A robot's load platform turns endlessly on an upright hub. This part is the turning half of that pivot. Datum: the pivot axis and the lower bearing's underside.
- Two ball bearings, 42 mm outside and 7 mm wide, at heights 0 to 7 and 13 to 20 mm. Their inner rings belong to the hub.
- A drive gear 8 mm thick, bore 50 mm, with its top face at 16 mm and six 3.4 mm holes on a 60 mm circle.
- A 4 mm carrier plate, bore 50 mm, with its underside at 22 mm and six holes on the same circle, midway between the gear's. Nothing may rise above its top.
- Loads: 70 N of weight, 6.6 N m of tilt from an off-centre load, and up to 3.7 N m from the gear.
- Yearly number: 20.

Gear, carrier and both bearings must run true to one axis. A single turned piece of 6061-T6 does that, with the drilled holes added afterwards.

The tilt puts 6.6 N m over 13 mm, about 510 N, on each bearing. The seats are bored 0.02 mm under the rings, so the outer rings cannot creep. Between them a rib with a 38.6 mm bore is left standing. It sets the 6 mm gap and passes the platform's weight to the lower ring.

Outside, a 68 mm flange, 6 mm thick, separates gear and carrier. All twelve M3 threads go through it on the one 60 mm circle, six for each neighbour. The gear centres on the 49.9 mm body below, and the carrier on a 49.75 mm spigot that stops 0.5 mm under its top face.

Above the upper seat the bore opens by 0.6 mm, so the bearing drops in freely before it is pressed.

CAD program (CadQuery, mm):

```python
"""Pivot housing."""

import math
import cadquery as cq

PLATE_T = 4
PIVOT_BEARING = (30, 42, 7)  # 6806
PIVOT_SEAT = PIVOT_BEARING[1] - 0.02  # as N7; the outer rings are also shut in against the rib
BEARING_Z, BEARING_GAP, CARRIER_Z = 86, 6, 108
CARRIER_TOP = CARRIER_Z + PLATE_T
HOUSING_L = CARRIER_TOP - BEARING_Z - 0.5
HOUSING_D, HOUSING_FLANGE_D, HOUSING_FLANGE_T, HOUSING_CIRCLE, HOUSING_RIB = 50, 68, 6, 60, 38.6
FLANGE_Z = CARRIER_Z - HOUSING_FLANGE_T


def circle_of(diameter, count, start=0, centre=(0, 0)):
    """Places evenly spaced on a bolt circle."""
    turns = [math.radians(start + 360 * k / count) for k in range(count)]
    return [(centre[0] + diameter / 2 * math.cos(t), centre[1] + diameter / 2 * math.sin(t)) for t in turns]


def chamfered(corners):
    """A turned outline of (diameter, z) or (diameter, z, chamfer) as points (radius, z)."""
    points, out = [cq.Vector(c[0] / 2, c[1]) for c in corners], []
    for k, corner in enumerate(corners):
        ends = (points[k - 1], points[(k + 1) % len(points)])
        out += [points[k] + (end - points[k]).normalized() * corner[2] for end in ends] if len(corner) > 2 else [points[k]]
    return [(p.x, p.y) for p in out]


CARRIER_SCREWS, GEAR_SCREWS = circle_of(HOUSING_CIRCLE, 6, 30), circle_of(HOUSING_CIRCLE, 6)
HOUSING_OUTSIDE = [(HOUSING_D - 0.1, 0, 0.5), (HOUSING_D - 0.1, FLANGE_Z - BEARING_Z), (HOUSING_FLANGE_D, FLANGE_Z - BEARING_Z, 0.4), (HOUSING_FLANGE_D, CARRIER_Z - BEARING_Z, 0.4),
                   (HOUSING_D - 0.25, CARRIER_Z - BEARING_Z), (HOUSING_D - 0.25, HOUSING_L, 0.5)]
RIB_TOP = PIVOT_BEARING[2] + BEARING_GAP
HOUSING_INSIDE = [(PIVOT_SEAT + 0.6, HOUSING_L, 0.5), (PIVOT_SEAT + 0.6, RIB_TOP + PIVOT_BEARING[2] + 1), (PIVOT_SEAT, RIB_TOP + PIVOT_BEARING[2]), (PIVOT_SEAT, RIB_TOP),
                  (HOUSING_RIB, RIB_TOP), (HOUSING_RIB, PIVOT_BEARING[2]), (PIVOT_SEAT, PIVOT_BEARING[2]), (PIVOT_SEAT, 0, 0.5)]

# two seats for bearings 6806
housing = (
    cq.Workplane("XZ")
    .polyline(chamfered(HOUSING_OUTSIDE + HOUSING_INSIDE))
    .close()
    .revolve(360, (0, 0, 0), (0, 1, 0))
)
screw_holes = cq.Workplane("XY").pushPoints(CARRIER_SCREWS + GEAR_SCREWS).circle(1.5).extrude(HOUSING_L)  # M3

result = housing.cut(screw_holes)
```
